This is the visible white band round the front of a docking station's tower, just under its dark top rim. It carries no load beyond a knock from a hand.

Heights are from the floor, x from the centre line, and y = 0 is the front edge of the side panels. The band stands on a trim strip whose top is at 429 mm, and the rim's underside lies at 465 mm. Its outside continues the tower: 395 mm wide, front face at y = -58, vertical corners of radius 57.5. Four round posts, 10.5 mm across at that level, rise from the strip through the band's space at (±60, -30) and (±160, -16), and carry the screws that tie strip and rim together. Make 60,000 a year, with no fixings visible from outside.

With posts already passing through the space, the band needs no screws of its own. I give it a 2 mm floor with four 10.9 mm holes that drop over the posts. Strip and rim then trap it between them.

The shape is a U-shaped trough, open at the top and rear, in injection-moulded ABS. The outer wall is 3 mm thick. The floor ties the long front wall to its two ends and keeps the wide U from spreading. The mould's core fills the trough, shuts off its open rear and draws upward, so there are no slides.

Inside and outside taper by 0.6°, which narrows the 36 mm high face by only 0.4 mm a side at its foot. The ends stop 0.2 mm short of the side panels. The gate goes on the upper edge, where the dark rim hides it.

The model, in CadQuery:

```python
"""Upper band."""

import cadquery as cq

THIN = 2
STATION_WALL = 3
RIB_DRAFT = 0.6
PLAY = 0.2
SIDE = 197.5
NOSE = -58
TOP = 468
BAND_Z = 429
RIM_T = 3
TRIM_SCREWS = [(x * s, y) for x, y in ((60, -30), (160, -16)) for s in (1, -1)]

top = TOP - RIM_T


def tower(inset, y1, z1):
    """The tower's plan drawn from the top down to z1; it narrows on its way by the draft."""
    side, nose = SIDE - inset, NOSE + inset
    r = -nose - 0.5
    return (
        cq.Workplane(cq.Plane(origin=(0, 0, top), xDir=(-1, 0, 0), normal=(0, 0, -1)))
        .moveTo(-side, y1)
        .lineTo(-side, nose + r)
        .tangentArcPoint((-side + r, nose), relative=False)
        .lineTo(side - r, nose)
        .tangentArcPoint((side, nose + r), relative=False)
        .lineTo(side, y1)
        .close()
        .extrude(top - z1, taper=RIB_DRAFT)
    )


back = cq.Workplane("XY", origin=(-SIDE - 1, -PLAY, BAND_Z)).box(
    2 * SIDE + 2, 30 + PLAY, top - BAND_Z, centered=False
)
screw_holes = (
    cq.Workplane("XY", origin=(0, 0, BAND_Z))
    .pushPoints(TRIM_SCREWS)
    .circle(10.9 / 2)
    .extrude(THIN)
)

result = (
    tower(0, 10, BAND_Z)
    .cut(tower(STATION_WALL, 20, BAND_Z + THIN))
    .cut(back)
    .cut(screw_holes)
)
```
